Keep hose water (IP55) out of the camera head of a robotic mower. The head is a box, open below, that stands on a curved cover. Screws pull it against hard pads, which leave 1.2 mm between its rim and the cover.

Coordinates in mm, y back from the front axle, z from the ground. The head's outline passes (±70,−118) with a radius of 16, (±66.5,−6), (±48,10) and (±47,44) with a radius of 14. Its wall is 2.5 thick, 4.2 at the front, and leans in, so the rim's outer edge lies 0.2 inside this outline at the front and 2.3 at the rear.

The cover's centre line rises through z = 178, 197, 213, 226, 237 and 245 at y = −140, −100, −60, −20, 20 and 60. Toward the sides it drops about 8 by x = 120.

The head may be taken off for repair. 30,000 a year, for years outdoors.

The pads set the gap. At 1.5 mm in a 1.2 mm gap a seal would be pressed by a fifth, which is only 0.3 mm. Two mouldings of this size can stand that far off their shape, so such a seal could leave a gap for the hose. This one is therefore 2 mm thick and of soft closed-cell EPDM sponge. It is pressed by two fifths, and still by a quarter where the gap is 0.3 mm too wide. Solid rubber pressed so far would bend the 2.5 mm cover away from the rim; sponge asks little of the cover or the screws.

The ring is foamed in its mould from EPDM, which stands sun, water and years of compression. I mould it to the cover's curve rather than cutting it flat: the cover climbs more than 50 mm under the head, and a flat ring would pucker in the corners.

It is 3.5 mm wide, from 0.9 to 4.4 mm inside the head's outline. The leaning wall shifts the rim inward toward the rear, and this width keeps part of the seal under it all the way round. The outer edge lies back from the outline, so little rubber shows. The seal is bonded to the cover, and stays in place when the head comes off.

The part in build123d (millimetres):

```python
"""Head seal, of soft closed-cell sponge. Bonded to the cover, and squeezed by two fifths under the rim of the camera head."""

import math
from functools import cache
from itertools import pairwise
from build123d import *

CROWN_ROWS = [(-180, 152, 7), (-140, 178, 8), (-100, 197, 8), (-60, 213, 8), (-20, 226, 9), (20, 237, 8.5), (60, 245, 8), (100, 251, 7), (140, 254.5, 7), (180, 255.5, 7.5),
              (220, 254.5, 9), (260, 251.5, 10), (300, 247.5, 11.5), (340, 242.5, 12), (380, 237, 13), (420, 229.8, 15), (460, 220, 16)]
HEAD = [(0, -118), (70, -118, 16), (66.5, -6, 8), (48, 10, 5), (47, 44, 14), (0, 44)]
HEAD_SEAL_T = 2  # in a gap of 1.2, which may come out 0.3 wider
HEAD_SEAL_INSETS = (0.9, 4.4)


def both(half):
    """A whole outline from its left half; a point on the centre line without a radius is no corner."""
    return [p for p in half if p[0] or len(p) > 2] + [(-p[0], *p[1:]) for p in half[::-1] if p[0]]


def border(points, inset=0, h=0):
    """The lines and arcs of an outline of (u, v, corner radius) at height h, moved inward by inset."""
    spots = [Vector(p[0], p[1], h) for p in points]
    inward = Vector(0, 0, math.copysign(1, sum(a.cross(b).Z for a, b in pairwise(spots + spots[:1]))))
    corners = []
    for k, spot in enumerate(spots):
        a, b = (spot - spots[k - 1]).normalized(), (spots[(k + 1) % len(spots)] - spot).normalized()
        spot += inward.cross(a + b) * (inset / (1 + a.dot(b)))
        r = points[k][2] if len(points[k]) > 2 else 0
        r = r and max(r - math.copysign(1, a.cross(b).dot(inward)) * inset, 0.3)
        reach = r * math.tan(math.radians(a.get_angle(b)) / 2)
        corners.append((spot - a * reach, a, spot + b * reach, r))
    edges = []
    for (start, way, end, r), (following, onward, *_) in pairwise(corners + corners[:1]):
        assert (following - end).dot(onward) > 0, f"no room for the radii near {end}"
        if r:
            edges.append(Edge.make_tangent_arc(start, way, end))
        edges.append(Edge.make_line(end, following))
    return edges


def outline(points, inset=0, h=0):
    return Face(Wire(border(points, inset, h)))


def prism(points, h0, h1, plane=Plane.XY, inset=0):
    return plane * Solid.extrude(outline(points, inset, h0), (0, 0, h1 - h0))


def steepness(rows, k, column):
    a, b = rows[max(k - 1, 0)], rows[min(k + 1, len(rows) - 1)]
    return (b[column] - a[column]) / (b[0] - a[0])


@cache
def crown(wall=0):
    """All that lies under the top of the cover; a negative wall raises it."""
    sections = []
    for k, (y, z, fall) in enumerate(CROWN_ROWS):
        z -= wall * math.hypot(1, steepness(CROWN_ROWS, k, 1))
        corners = [(120, y, z - fall), (120, y, 100 - wall), (-120, y, 100 - wall), (-120, y, z - fall)]
        sections.append(Wire([Edge.make_bezier(corners[3], (0, y, z + fall), corners[0]), *(Edge.make_line(a, b) for a, b in pairwise(corners))]))
    return Solid.make_loft(sections)


outer, inner = (prism(both(HEAD), 170 - k, 260 + k, inset=inset) for k, inset in enumerate(HEAD_SEAL_INSETS))
with BuildPart() as seal:
    add((outer - inner) & crown(-HEAD_SEAL_T))
    add(crown(), mode=Mode.SUBTRACT)

result = seal.part
```
